A 63 A circuit breaker clamps each cable in a moving frame, which a screw draws forward against a fixed copper tongue. This part is the frame.

Millimetres; distances from the tongue's front face.

- Tongue: 7 wide, 1.52 thick, passing through the frame. The cable lies behind it.
- Screw: M5, its end bearing on the tongue's front face, tightened to 2.5 N m. It must pull the frame forward.
- Takes a 25 mm² cable, about 7 thick, down to a comb pin 1.5 thick.
- Cable mouth: 9.4 wide, from 1.7 to 10.3 behind the datum.
- Pocket: 13.8 between guide ribs, 10.2 along the cable (0.8 of it for the guard below), from 11.8 behind the datum to 14.3 in front.
- A plastic guard rides on the frame's end toward the mouth, gripping it front and back between ribs 16.4 apart.
- Indoor air, -5 to 40 °C.
- 4,000,000 a year.

At 2.5 N m the screw pulls with about 2.5 / (0.2 x 0.005) = 2,500 N, and the frame must bear this in a narrow pocket. I fold it from C45 strip, 1.9 thick and 8.8 wide, tap it, harden it to 34 HRC and zinc plate it.

The thickness comes from the width available. Inside, 9.7 clears the 9.4 mouth; outside, 13.5 leaves 0.15 a side to the ribs.

The strip's ends overlap at the front and the thread runs through both laps. That gives 3.8 of thread, or 4.75 turns of M5, where one lap would give 2.4. The screw also ties the two ends together.

With a round cable pressing on its middle, the back wall sees roughly (2,500 x 11.6 x 3 / 16) / (8.8 x 1.9² / 6) = 1,030 MPa, since the side walls, about as long and just as thick, hold its ends only in part. Soft steel would fold, hence the hardening. Even at 34 HRC the steel yields near 900 MPa, so a hard round cable can leave the wall slightly bent; it would fold only at about 1.5 x 900 = 1,350 MPa. Strength is still to be tested. The inside bend radius is 2.9, about 1.5 times the thickness.

Fully open, the frame leaves 7.9 behind the tongue for the 7 mm cable.

CAD program (CadQuery, mm):

```python
"""Cage: the moving frame. X points forward, Y across the pocket, Z along the cable.
The brief's datum, the tongue's front face, is at X = 19.5 (TONGUE_FACE)."""

import cadquery as cq

SCREW_D = 5
TONGUE_X = 18.74
TONGUE_T = 1.52
TONGUE_FACE = TONGUE_X + TONGUE_T / 2
CAGE_T, CAGE_R, CAGE_L, CAGE_HALF = 1.9, 2.9, 8.8, 5.8
CAGE_BACK = 9.1
INNER_LAP = TONGUE_FACE + 0.55 + CAGE_T / 2
OUTER_LAP = INNER_LAP + CAGE_T + 0.5

# Centre line of the bent strip
bend = CAGE_R + CAGE_T / 2
path = (
    cq.Workplane("XY")
    .moveTo(INNER_LAP, -3.5)
    .lineTo(INNER_LAP, CAGE_HALF - bend)
    .tangentArcPoint((-bend, bend))
    .lineTo(CAGE_BACK + bend, CAGE_HALF)
    .tangentArcPoint((-bend, -bend))
    .lineTo(CAGE_BACK, -CAGE_HALF + bend)
    .tangentArcPoint((bend, -bend))
    .lineTo(OUTER_LAP - bend, -CAGE_HALF)
    .tangentArcPoint((bend, bend))
    .lineTo(OUTER_LAP, 5)
)

cage = (
    cq.Workplane("XZ", origin=(INNER_LAP, -3.5, 0))
    .rect(CAGE_T, CAGE_L)
    .sweep(path)
)

screw = (  # tapped through both laps
    cq.Workplane("YZ")
    .workplane(offset=TONGUE_FACE)
    .circle(SCREW_D / 2)
    .extrude(3 * CAGE_T)
)

result = cage.cut(screw)
```
